A welding torch's collision sensor has to stand 68 mm ahead of an insulating disc on a robot's wrist. This part bridges the distance, with the torch cable inside it. Datum: the disc's face; z forward; mm.

- Disc: 79 across, spigot 56 × 3. Four M4 threads on a 68 circle, from 45°; screws may enter them by 10 at most. A 4 mm pin on the same circle, at 202.5°, stands out 5.
- Sensor at z 68: 79 across, spigot 50 × 10; four M4 screws on a 70 circle, from 0°; a 4 mm pin on a 68 circle at 22.5°.
- The sensor's nut, 48 across, reaches back to z 53, and the 30 mm cable runs on from there.
- M4 screws in stock are up to 40 long.
- Light, as it counts against the payload; bending up to 84 N·m.
- 1,500 a year.

A short, thick tube is stiff, leaves the middle free for cable and nut, and is quick to turn. Aluminium 6061 keeps it light.

It is 79 mm outside, flush with both neighbours, with a 50 mm bore that also centres the sensor. A 56 mm recess, 4 mm deep, fits over the disc's spigot.

The screws to the disc go in from the front. Counterbores 38 mm deep leave 30 mm under each head, so a stock M4 × 40 enters the disc by exactly 10 mm. The sensor's threads lie 45° away from them, in full metal.

Two shallow grooves and a small recess are cut into the outside. Where the front groove passes a counterbore only about 1 mm of wall is left. I accept that at four short places, because the metal between the counterbores carries the bending. Both ends have a pin hole, so the torch returns to the same angle after a repair.

CAD program (FreeCAD, mm):

```python
"""Torch mount. Drawn along z as in the brief, but with the disc's face at z = 89."""

import math
import FreeCAD as App
import Part
from FreeCAD import Vector

Z = Vector(0, 0, 1)


def circle_of(z, pitch_circle, count, first=0):
    """Points on a pitch circle: count of them evenly spaced, or at a list of angles."""
    angles = [first + 360 * k / count for k in range(count)] if isinstance(count, int) else count
    r = pitch_circle / 2
    return [Vector(r * math.cos(math.radians(a)), r * math.sin(math.radians(a)), z) for a in angles]


PITCH = {3: 0.5, 4: 0.7, 5: 0.8, 6: 1, 8: 1.25, 10: 1.5, 12: 1.75, 14: 2, 16: 2, 20: 2.5}
CLEAR = {3: 3.4, 4: 4.5, 5: 5.5, 6: 6.6, 8: 9, 10: 11, 12: 13, 16: 18}
CAP_HEAD = {3: 5.5, 4: 7, 5: 8.5, 6: 10, 8: 13, 10: 16, 12: 18, 16: 24}
LEAD_IN = 0.5

FLANGE_PILOT = 56
FLANGE_CIRCLE = 70
INSULATOR_END = 89
MOUNT_END = 157
MOUNT_D = 79
SENSOR_SPIGOT = 50
GRIP = 30

# Half section (diameter, z) with a lead-in at each square outer corner
MOUNT_SECTION = [
    (FLANGE_PILOT, INSULATOR_END + LEAD_IN),
    (FLANGE_PILOT + 2 * LEAD_IN, INSULATOR_END),
    (MOUNT_D - 2 * LEAD_IN, INSULATOR_END),
    (MOUNT_D, INSULATOR_END + LEAD_IN),
    (MOUNT_D, MOUNT_END - LEAD_IN),
    (MOUNT_D - 2 * LEAD_IN, MOUNT_END),
    (SENSOR_SPIGOT + 2 * LEAD_IN, MOUNT_END),
    (SENSOR_SPIGOT, MOUNT_END - LEAD_IN),
    (SENSOR_SPIGOT, INSULATOR_END + 4 + LEAD_IN),
    (SENSOR_SPIGOT + 2 * LEAD_IN, INSULATOR_END + 4),
    (FLANGE_PILOT, INSULATOR_END + 4),
]


def turned(profile):
    """Revolves a half section about z."""
    points = [Vector(d / 2, 0, z) for d, z in profile]
    face = Part.Face(Part.makePolygon(points + points[:1]))
    return face.revolve(Vector(0, 0, 0), Z, 360)


def groove(bore, d, width, z):
    ring = Part.makeCylinder(d / 2, width, Vector(0, 0, z))
    return ring.cut(Part.makeCylinder(bore / 2, width, Vector(0, 0, z)))


def drill(points, out, d, depth):
    """Flat-bottomed holes, from their mouths down."""
    return [Part.makeCylinder(d / 2, depth, p, -out) for p in points]


def pointed(points, out, d, depth, core, deep):
    """Tapped or reamed holes, with the drill's deeper hole and its point."""
    cutters = drill(points, out, d, depth) + drill(points, out, core, deep)
    tip = core / 2 * math.tan(math.radians(20))
    return cutters + [Part.makeCone(core / 2, 0, tip, p - out * deep, -out) for p in points]


def tap(points, out, d, depth):
    return pointed(points, out, d, depth, d - PITCH[d], depth + 2 * PITCH[d])


def ream(points, out, d, depth):
    return pointed(points, out, d, depth, d - 0.2, depth + 1)


mount = turned(MOUNT_SECTION)
for z in (100, 144):
    mount = mount.cut(groove(MOUNT_D - 1.4, MOUNT_D + 1, 2, z))

# recess
recess = Part.makeBox(10, 2.5, 20, Vector(-5, -MOUNT_D / 2 - 0.5, 104))
recess = recess.makeFillet(3.5, [e for e in recess.Edges if abs(e.Length - 2.5) < 1e-6])
mount = mount.cut(recess)

holes = [
    # clearance holes drilled from the joint face, counterbores from the other end
    *drill(circle_of(INSULATOR_END, 68, 4, 45), -Z, CLEAR[4], GRIP + 0.5),
    *drill(circle_of(MOUNT_END, 68, 4, 45), Z, CAP_HEAD[4] + 0.5, MOUNT_END - INSULATOR_END - GRIP),
    # dowel hole of the joint face
    *ream(circle_of(INSULATOR_END, 68, [202.5]), -Z, 4, 6),
    # sensor taps and dowel hole
    *tap(circle_of(MOUNT_END, FLANGE_CIRCLE, 4), Z, 4, 11),
    *ream(circle_of(MOUNT_END, 68, [22.5]), Z, 4, 5),
]
mount = mount.cut(holes)

result = mount
Part.show(result)
```
